On the deck of a robot cart stands a depth camera that looks ahead, along +x. It needs a housing that holds it and keeps knocks and drips off. Datum: the deck's top, at the middle of a 16 mm lead hole.

The camera is 26 mm deep, 124 wide and 29 high, and weighs 110 g. Its optical centre must stand 50 mm above the deck. Three 12 mm lenses sit at y = −30, 0 and 30. Two M3 threads in its front face are 95 mm apart at lens height.

The deck is 5 mm aluminium with four 3.4 mm holes at 46 (x) × 236 (y) mm, reached from below before the deck is fitted. An antenna begins 79 mm behind the datum. Indoors, 5 to 40 °C. We need 200 a year.

Two hundred small covers a year don't pay for a mould, so the hood is printed in PA12, which is tough enough for knocks. Printing also lets the screw lugs grow out of the walls without thick spots to sink.

It is an open-bottomed box, 72 × 270 × 88 mm, with 2.5 mm walls, a sloping back and 8 mm rounded edges. The deck's hole pattern sets the length. The camera hangs on the inside of the front wall by two M3 screws, beside an 80 × 20 mm window that spans all three lenses.

The four lugs are 12 mm high and run into the end walls, which brace them. Each has a 2.3 mm pilot hole, 10 deep, for a tapping screw from under the deck, so no fixing to the deck shows and no inserts are needed. The hood's back stays 43 mm clear of the antenna.

The model, in build123d:

```python
"""Camera hood."""

import math
from typing import NamedTuple
from build123d import *

HOOD = (72, 270, 88)
HOOD_WALL = 2.5
HOOD_SCREWS = (46, 236)
DEPTH_CAMERA_Z = 50
DEPTH_CAMERA_PITCH = 95
PITCH = {2: 0.4, 2.5: 0.45, 3: 0.5, 4: 0.7, 5: 0.8, 6: 1, 8: 1.25, 10: 1.5, 12: 1.5}
CLEARANCE = {2: 2.4, 2.5: 2.9, 3: 3.4, 4: 4.5, 5: 5.5, 6: 6.6, 8: 9}
TAPPING_PILOT = 2.3
UP = (Align.CENTER, Align.CENTER, Align.MIN)
OVER = Rot(180, 0, 0)


class Holes(NamedTuple):
    """Like holes. Each place has z pointing out of the face; depth is that of the full diameter, or of the thread."""
    at: list
    d: float
    depth: float
    kind: str = "drill"  # drill, ream or tap
    blind: bool = False
    sink: float = 0  # countersink diameter
    pocket: tuple = ()  # counterbore diameter and depth
    fine: float = 0  # pitch, if it isn't the usual one

    @property
    def pitch(self):
        return self.fine or PITCH.get(self.d, 0)

    @property
    def core(self):
        return self.d - self.pitch if self.kind == "tap" else self.d

    @property
    def drilled(self):
        return self.depth + (2 * self.pitch if self.kind == "tap" and self.blind else 0)


def clear(at, thread, depth, **more):
    return Holes(at, CLEARANCE[thread], depth, **more)


def drill(sets):
    """Cuts the holes in the part that is being built."""
    for h in sets:
        r, mouth = h.d / 2, (h.pocket or (h.sink or h.d,))[0] / 2
        lead = [(mouth, 0.2), (mouth, -h.pocket[1]), (r, -h.pocket[1])] if h.pocket else [(mouth + 0.2, 0.2), (r, r - mouth)] if h.sink else [(r, 0.2)]
        end = [(h.core / 2, -h.depth), (h.core / 2, -h.drilled)] if h.drilled > h.depth else []
        cutter = turned([(0, 0.2), *lead, (r, -h.depth), *end, (0, -h.drilled)])
        with Locations(*h.at):
            add(cutter, mode=Mode.SUBTRACT)


def spots(points, z, down=False):
    return [Pos(x, y, z) * (OVER if down else Pos()) for x, y in points]


def grid(pitch, at=(0, 0)):
    return [(at[0] + a * pitch[0] / 2, at[1] + b * pitch[1] / 2) for a in (-1, 1) for b in (-1, 1)]


def frame(origin, x, z):
    return Location(Plane(origin, x, z))


def section(points, plane=Plane.XZ):
    """A closed outline; on the XZ plane its points are (radius, z)."""
    with BuildSketch(plane) as s:
        Polygon(*points, align=None)
    return s.sketch


def turned(points):
    with BuildPart() as part:
        revolve(section(points), Axis.Z)
    return part.part


def rounded(length, width, radius):
    with BuildSketch() as s:
        RectangleRounded(length, width, radius)
    return s.sketch


DEPTH_CAMERA_X = HOOD[0] / 2 - HOOD_WALL
DEPTH_CAMERA_BOLTS = [frame((DEPTH_CAMERA_X + HOOD_WALL, s * DEPTH_CAMERA_PITCH / 2, DEPTH_CAMERA_Z), (0, 1, 0), (1, 0, 0)) for s in (-1, 1)]


def hood_body(wall=0.0):
    length, width, height = HOOD[0] / 2 - wall, HOOD[1] / 2 - wall, HOOD[2] - wall
    with BuildPart() as part:
        extrude(section([(-length, 0), (length, 0), (length, height), (16 - length, height)]), width, both=True)
        fillet([e for e in part.edges() if e.center().Z > 1], 8 - wall)
    return part.part


with BuildPart() as part:
    add(hood_body())
    add(hood_body(HOOD_WALL), mode=Mode.SUBTRACT)
    for x, y in grid(HOOD_SCREWS):  # screw lugs, tied to the end walls
        with Locations((x, y + math.copysign(5, y), 0)):
            Box(8, 20, 12, align=UP)
    extrude(frame((DEPTH_CAMERA_X, 0, DEPTH_CAMERA_Z), (0, 1, 0), (1, 0, 0)) * rounded(80, 20, 6), HOOD_WALL, mode=Mode.SUBTRACT)  # window
    drill([Holes(spots(grid(HOOD_SCREWS), 0, True), TAPPING_PILOT, 10), clear(DEPTH_CAMERA_BOLTS, 3, HOOD_WALL)])

result = part.part
```
